The thick lead of a plasma torch has to hang from above the cutting table, clear of everything that moves. This part carries it there. One per table, 20 a year.

- It is fixed to two flat steel plates on the back of a table leg, one above the other, spanning z 135 to 215 and z 660 to 740 above the floor.
- The lead, 25 mm thick, must come down about 1,250 mm horizontally from the upper plate's centre line, with its last fixing 2.2 to 2.3 m above the floor.
- Ceiling at 3.0 m. The torch's top moves up to z 1,227 below it.
- The lead must not bend tighter than 88 mm and is tied on, never threaded.
- Load: a 100 N tug at the end, in any direction, besides the lead at about 0.6 kg/m.

A single bent tube gives the lead a smooth back to lie on, from the leg to the point where it hangs. I use 40 x 2 tube in S235, bent twice in one plane. It rises from z 170 to 2,550, reaches out 1,225 mm and turns down to z 2,250.

Both bends have a radius of 220 mm on the centre line. A lead tied along the outside then runs at about 252 mm, well above its 88 mm limit. The turned-down end lets it leave straight down instead of over an edge.

Straight down, the tug gives 100 N x 1.225 m = 123 N m, and tube and lead add about 32. On a section modulus of 2,160 mm³ that is 72 MPa. A slanting tug has up to 1.95 m of lever and gives about 105, against a yield of 235. The mast passes the upper plate, ends on the lower one and is welded to both.

The model, in CadQuery:

```python
"""Cable boom."""

import cadquery as cq

BRACE_Z = 150
BOOM_D = 40
BOOM_WALL = 2
BOOM_BEND = 220
BOOM_REACH = 1225
BOOM_Z = BRACE_Z + 20
BOOM_TOP = 2550
BOOM_TIP = 2250


def boom_line():
    """The boom's centre line, from its tip to its foot on the z axis."""
    return (
        cq.Workplane("XZ")
        .moveTo(BOOM_REACH, BOOM_TIP)
        .lineTo(BOOM_REACH, BOOM_TOP - BOOM_BEND)
        .tangentArcPoint((BOOM_REACH - BOOM_BEND, BOOM_TOP), relative=False)
        .lineTo(BOOM_BEND, BOOM_TOP)
        .tangentArcPoint((0, BOOM_TOP - BOOM_BEND), relative=False)
        .lineTo(0, BOOM_Z)
        .wire()
    )


path = boom_line()
boom = (
    cq.Workplane("XY", origin=(BOOM_REACH, 0, BOOM_TIP))
    .circle(BOOM_D / 2)
    .circle(BOOM_D / 2 - BOOM_WALL)
    .sweep(path)
)

result = boom
```
